Left half of the body shell of a 25 kg drone. Datum in mm: x left from the centre plane, y aft from the nose, z up from the ground.
- Follow the agreed outer lines: 940 long, up to 115 from the centre plane, z 251 to 563. Meet the right half at x 0.
- Leave open: the hatch above z 500 back to y 542; belly doors at y 329–538 below z 266 and y 552–832 below z 282; the wing centre (NACA 4412, chord 300, leading edge y 556, z 474).
- Pass two springing leg sockets, 22 across, with axes through (97, 295, 249) along (−0.50, 0.14, 0.86) and (84, 869, 271) along (−0.50, −0.14, 0.86).
- A camera mount 36 across drops out at x 0, y 178.
- Take 6 mm air ports at the nose (z 333) and flank (y 60, z 350), and drain at y 845.
- Carry shear between frames at y 102, 322, 545, 840 and 932 at 3.8 g.
- 60 a year.

The shell is large, thin and doubly curved, and 60 a year don't pay for a closed mould. So it is vacuum formed from polycarbonate over one mould, with a wall of 1 mm. The five frames divide it into short panels, whose shear strength is still to be tested.

The half comes off its mould sideways, so crown and belly slope at least 3° toward the flank. The openings are routed and drilled afterwards. The door openings have 10 mm corners, which a router can follow. The hatch opening's corner at y 542, z 500 has a radius of 3 mm: a router can't cut a sharp one, and polycarbonate cracks from such a notch. A square corner on the hatch would foul this radius by 0.7 mm, so the hatch's designer is asked to round it to 2.6 mm, which keeps the gap of 0.4 mm even round the corner. The wing's opening is a little larger than the section, and widened at the thin trailing edge to let the cutter through.

The socket holes are 24 mm, which leaves 1 mm all round so that a springing leg doesn't load the shell. The camera's hole is 40 mm, so its 36 mm mount passes with 2 mm to spare. The centre edge is trimmed back 0.075 mm, half of the bond line.

The part in build123d (millimetres):

```python
"""Pod left."""

import math
from bisect import bisect
from functools import cache
from build123d import *

GLUE = 0.15  # bond line
SEAM = GLUE / 2  # what each formed shell is trimmed back for it
POD_ROWS = [(0, 327, 339, 6), (3, 318, 353, 17), (10, 309, 371, 28), (20, 300, 391, 39), (40, 288, 422, 54), (80, 273, 468, 73), (140, 260, 514, 93),
            (220, 253, 547, 107), (320, 251, 563, 114), (440, 251, 562, 115), (560, 251, 547, 114), (700, 252, 522, 104), (820, 254, 497, 87), (940, 258, 472, 64)]
POD_LENGTH = POD_ROWS[-1][0]
POD_WALL = 1
POD_WAIST = 0.42  # height of the widest line, as a share of the depth
BELLY_FULLNESS, CROWN_FULLNESS = 3.0, 2.4  # 2 is an ellipse
POD_DRAFT = 3
HATCH_Z = 500
HATCH_END = 542
HATCH_R = 3  # polycarbonate cracks from a sharp corner; the hatch's own must be rounded to 2.6 to suit
DOOR_Z = 266
DOOR_Y = (329, 538)
DOOR_R = 10
TANK_DOOR_Z = 282
TANK_DOOR_Y = (552, 832)
WING_Y, WING_Z = 556, 474
ROOT_CHORD = 300
WING_THICKNESS, WING_CAMBER = 0.12, 0.04  # NACA 4412
TRAILING_EDGE = 2  # its thickness
SKID_X = 232
SLEEVE_D = 30
SKID_Z = SLEEVE_D / 2
SKID_Y = 584
LEG_SPACING = 654
LEG_SPLAY = 30
LEG_LEAN = 8
BALL_Y = 178
PLY = 4
LEG_FRAME_Y = 322
REAR_FRAME_Y = 840
DRAIN_D, REAR_DRAIN_Y = 4, REAR_FRAME_Y + 5
STATIC_Y, STATIC_Z = 60, 350  # the flanks slope 25 degrees here, where the air has its own pressure again
SOCKET_D = 22
SOCKET_COLLAR = (38, 55)
SOCKET_HOLE_D = SOCKET_D + 2  # the shell stays clear of the socket as the gear springs; silicone closes the gap
BRACKET_L = 40
BRACKET_H = 15.5
SADDLE_T = 0.8
X, Y, Z = Vector(1, 0, 0), Vector(0, 1, 0), Vector(0, 0, 1)
ADD = Mode.ADD
CUT = Mode.SUBTRACT


def sin(degrees):
    return math.sin(math.radians(degrees))


def cos(degrees):
    return math.cos(math.radians(degrees))


def tan(degrees):
    return math.tan(math.radians(degrees))


def block(xs, ys, zs, mode=ADD, r=0, along=Axis.Z):
    """A box between these limits, with its edges along one axis rounded to r."""
    (x0, x1), (y0, y1), (z0, z1) = sorted(xs), sorted(ys), sorted(zs)
    box = Solid.make_box(x1 - x0, y1 - y0, z1 - z0, Plane((x0, y0, z0)))
    add(box.fillet(r, box.edges().filter_by(along)) if r else box, mode=mode)


def boss(starts, way, d, length, mode=ADD):
    """A cylinder from one point, or from each of a list of points."""
    add([Solid.make_cylinder(d / 2, length, Plane(Vector(p), z_dir=Vector(way))) for p in (starts if isinstance(starts, list) else [starts])], mode=mode)


def bore(starts, way, d, length, lead_in=0):
    boss(starts, way, d, length, CUT)
    if lead_in:
        add([Solid.make_cone(d / 2 + lead_in, d / 2, lead_in, Plane(Vector(p), z_dir=Vector(way))) for p in (starts if isinstance(starts, list) else [starts])], mode=CUT)


def frame(origin, z_dir, x_dir=None):
    return Plane(Vector(origin), x_dir=x_dir, z_dir=Vector(z_dir)).location


def point(place, *xyz):
    return (place * Pos(*xyz)).position


def heading(place, way):
    return point(place, way) - place.position


@cache
def pod_slopes():
    rates = [[(v - u) / (b[0] ** 0.5 - a[0] ** 0.5) for u, v in zip(a[1:], b[1:])] for a, b in zip(POD_ROWS, POD_ROWS[1:])]
    return [rates[0], *([2 * p * q / (p + q) if p * q > 0 else 0 for p, q in zip(a, b)] for a, b in zip(rates, rates[1:])), rates[-1]]


def pod_lines(y, inset=0):
    """Belly, crown and half width at y, on fair curves through the rows, or so far inside them."""
    if inset:
        near = [(pod_lines(max(y + inset * sin(a), 0)), inset * cos(a)) for a in range(-90, 91, 6)]
        return max(r[0] + d for r, d in near), min(r[1] - d for r, d in near), min(r[2] - d for r, d in near)
    k = min(bisect([r[0] for r in POD_ROWS], y), len(POD_ROWS) - 1)
    a, b = POD_ROWS[k - 1], POD_ROWS[k]
    h = b[0] ** 0.5 - a[0] ** 0.5
    t = (y ** 0.5 - a[0] ** 0.5) / h
    return tuple((1 + 2 * t) * (1 - t) ** 2 * u + t * (1 - t) ** 2 * h * p + t * t * (3 - 2 * t) * v + t * t * (t - 1) * h * q
                 for u, v, p, q in zip(a[1:], b[1:], *pod_slopes()[k - 1:k + 1]))


def pod_outline(y, inset=0, count=20):
    """Points (x, z) round the left half of the section at y, from the belly's seam to the crown's."""
    belly, crown, half = pod_lines(y, inset)
    outer = pod_lines(y)
    waist = outer[0] + POD_WAIST * (outer[1] - outer[0])
    lean = tan(POD_DRAFT) * (1 + 2 * math.exp(-y / 40))
    points = []
    for k in range(count + 1):
        a = 180 * k / count - 90
        high = (crown if a > 0 else belly) - waist
        n = 2 + ((CROWN_FULLNESS if a > 0 else BELLY_FULLNESS) - 2) * (1 - math.exp(-y / 50))
        r = (abs(cos(a)) ** n + abs(sin(a)) ** n) ** (-1 / n)
        x = half * r * cos(a) if 0 < k < count else 0
        points.append((x, waist + r * abs(sin(a)) * (high - math.copysign(x * lean, high))))
    return points


def pod_section(y, inset=0):
    """The left half of the section. An inner one reaches past the seam."""
    points = [Vector(x, y, z) for x, z in pod_outline(y, inset)]
    ends = [points[-1], *([points[-1] + (-3, 0, 0.2), points[0] + (-3, 0, -0.2)] if inset else []), points[0]]
    return Wire([Edge.make_spline(points, parameters=list(range(len(points)))), *(Edge.make_line(a, b) for a, b in zip(ends, ends[1:]))])


@cache
def pod_body(inset=0):
    """The left half of the pod as a solid, or the room so far inside it."""
    start, end = inset * 1.05, POD_LENGTH + 4 * bool(inset)
    return Solid.make_loft([pod_section(start + (end - start) * (0.03 * t + 2.2 * t ** 2 - 1.23 * t ** 3), inset) for t in (k / 36 for k in range(37))])


def foil_height(u, chord, side, thickness, camber):
    """The upper (side 1) or lower (-1) surface of a four-digit NACA section, u behind its leading edge."""
    t = min(max(u / chord, 0), 1)
    half = 5 * thickness * (0.2969 * t ** 0.5 - 0.126 * t - 0.3516 * t ** 2 + 0.2843 * t ** 3 - 0.1036 * t ** 4)
    middle = camber * ((0.8 * t - t * t) / 0.16 if t < 0.4 else (0.2 + 0.8 * t - t * t) / 0.36)
    return chord * (middle + side * half) + side * t * TRAILING_EDGE / 2


def foil_points(chord, side, inset=0, end=None, thickness=WING_THICKNESS, camber=WING_CAMBER, count=18):
    """One surface from the leading edge to end, or so far inside it."""
    end, points = end or chord, [(inset, 0)]
    for k in range(1, count + 1):
        u = inset + (end - inset) * (0.75 * (k / count) ** 2 + 0.25 * (k / count) ** 3)
        near = [side * foil_height(u + inset * sin(a), chord, side, thickness, camber) - inset * cos(a) for a in (range(-90, 91, 5) if inset else [0])]
        points.append((u, side * min(near)))
    return points


def foil_edge(x, lead, points, side):
    way = Vector(0, *points[-1]) - Vector(0, *points[-2])
    return Edge.make_spline([Vector(x, lead + u, v) for u, v in points], [Vector(0, 0, side * abs(points[1][1])), way * 1.06], parameters=list(range(len(points))), scale=False)


WING = Pos(0, WING_Y, WING_Z)
SKIDS = [Pos(side * SKID_X, SKID_Y, SKID_Z) for side in (1, -1)]
FEET = [skid * Rot(0, -side * LEG_SPLAY, 0) * Pos(0, end * LEG_SPACING / 2, 0) * Rot(0, 0, 180 * (end > 0)) for end in (-1, 1) for side, skid in zip((1, -1), SKIDS)]
LEGS = [foot * Rot(-LEG_LEAN, 0, 0) for foot in FEET]
GEAR_FRAMES = [(LEG_FRAME_Y, -1), (REAR_FRAME_Y, 1)]  # station, and the side that the legs are on
BRACKET_AT = [(LEG_SPACING / 2 - abs(y - SKID_Y) - PLY / 2 - SADDLE_T - BRACKET_H) / sin(LEG_LEAN) for y, _ in GEAR_FRAMES]  # along the front and the rear legs
SOCKET_START = [at - BRACKET_L / 2 - collar for at, collar in zip(BRACKET_AT, SOCKET_COLLAR)]


def pod_half_width(y, z, inset):
    points = pod_outline(y, inset, 200)
    return next((x0 + (x1 - x0) * (z - z0) / (z1 - z0) for (x0, z0), (x1, z1) in zip(points, points[1:]) if z0 <= z < z1), 0)


def wing_opening():
    """A face a little larger than the centre section where it passes the shell; the tail is as wide as the cutter."""
    upper, lower = ([(u, v + side * max(0, 2.3 - (foil_height(u, ROOT_CHORD, 1, WING_THICKNESS, WING_CAMBER) - foil_height(u, ROOT_CHORD, -1, WING_THICKNESS, WING_CAMBER)) / 2) * (u > 100))
                     for u, v in foil_points(ROOT_CHORD, side, count=30)] for side in (1, -1))
    edges = [foil_edge(0, 0, upper, 1), foil_edge(0, 0, lower, -1)]
    end = Edge.make_three_point_arc(edges[0] @ 1, Vector(0, ROOT_CHORD + 2.2, 0), edges[1] @ 1)
    return WING * Pos(0, -0.5, -0.15) * Face(Wire([edges[0], end, edges[1]])).transform_geometry(Matrix([[1, 0, 0, 0], [0, 1.003, 0, 0], [0, 0, 1.025, 0], [0, 0, 0, 1]]))


@cache
def pod_shell():
    with BuildPart() as shell:
        add(pod_body())
        add(pod_body(POD_WALL), mode=CUT)
    return shell.part


NECK_HOLE_D, PITOT_D, PITOT_Z = 40, 6, 333  # the gimbal drops out through its hole
SOCKET_HOLES = [(point(leg, 0, 0, start - 5), heading(leg, Z)) for leg, start in zip(LEGS[::2], SOCKET_START)]


def flank(y, z):
    """The place on the left side of the pod at (y, z), with its z into the skin."""
    half = lambda y, z: pod_half_width(y, z, 0)
    return frame((half(y, z), y, z), (-4, half(y + 2, z) - half(y - 2, z), half(y, z + 2) - half(y, z - 2)))


STATIC_PORT = flank(STATIC_Y, STATIC_Z)


@cache
def make_pod_left():
    with BuildPart() as shell:
        add(pod_shell())
        block((-10, SEAM), (-10, POD_LENGTH + 10), (200, 600), CUT)
        block((-10, 130), (0, HATCH_END), (HATCH_Z, 600), CUT, HATCH_R, Axis.X)
        for ys, top in ((DOOR_Y, DOOR_Z), (TANK_DOOR_Y, TANK_DOOR_Z)):
            block((-10, 130), ys, (200, top), CUT, DOOR_R, Axis.X)
        extrude(Pos(-5, 0, 0) * wing_opening(), 130, dir=X, mode=CUT)
        for start, way in SOCKET_HOLES:
            bore(start, way, SOCKET_HOLE_D, 65)
        bore((0, BALL_Y, 240), Z, NECK_HOLE_D, 30)
        bore((0, -2, PITOT_Z), Y, PITOT_D + 0.1, 8)
        bore(point(STATIC_PORT, 0, 0, -1), heading(STATIC_PORT, Z), PITOT_D + 0.1, 5)
        bore((0, REAR_DRAIN_Y, 240), Z, DRAIN_D, 30)
    return shell.part


result = make_pod_left()
```
